Wash water for the grille of a dredging head comes through one straight pipe above it, fed from both ends.

From the head's middle:
- Two clamps for 22 mm pipe, each 30 mm wide, hold it at 92 mm left and right.
- Compression elbows for 22 mm pipe grip the last 26 mm of each end. They may reach no further than 480 mm, and each stands 64 mm beyond the pipe.
- Four nozzle holders are fixed in one row, spread over a head 900 mm wide. Each is 18 mm across, with a 9.8 mm spigot.
- Water: 6 bar, about 60 L/min in all.
- People grab it: 200 N at either end.

It lives in pond water and is knocked about. 60 a year.

The elbows set the length. At 820 mm each end is at 410 mm, and the elbow ends at 474 mm.

The outer nozzles go as far out as the elbows allow: at 372 mm their holders end 3 mm short of the nuts. The inner ones sit at 126 mm, 10 mm clear of the clamps. That makes spaces of about 250 mm, nearly even. Each place gets a 10 mm hole through one wall for the holder's spigot.

I use 22 x 2 mm tube in 304, sawn and drilled. Half the water enters at each end, 0.5 L/s through an 18 mm bore, so it runs at only 2 m/s and all four nozzles see much the same pressure. Water pressure hardly loads the wall; hands do. 200 N at the end gives 105 MPa at the clamp. At the inner nozzle's hole, 284 mm from the end, it is about 165 MPa if the welded holder isn't counted, still below the 210 MPa at which 304 begins to bend.

CAD program (build123d, mm):

```python
"""Cross pipe."""

from build123d import *

PIPE_D = 22
PIPE_WALL = 2
CROSS_PIPE_L = 820
NOZZLE_XS = (-372, -126, 126, 372)


def holes(plane, points, diameter, depth):
    """Plain holes, down from a plane."""
    with Locations(plane), Locations(*points):
        Cylinder(diameter / 2, depth, align=(Align.CENTER, Align.CENTER, Align.MAX), mode=Mode.SUBTRACT)


def level(z):
    return Plane.XY.offset(z)


with BuildPart() as pipe:
    with BuildSketch(Plane.YZ):
        Circle(PIPE_D / 2)
        Circle(PIPE_D / 2 - PIPE_WALL, mode=Mode.SUBTRACT)
    extrude(amount=CROSS_PIPE_L / 2, both=True)
    holes(level(PIPE_D / 2), [(x, 0) for x in NOZZLE_XS], 10, PIPE_D / 2)

result = pipe.part
```
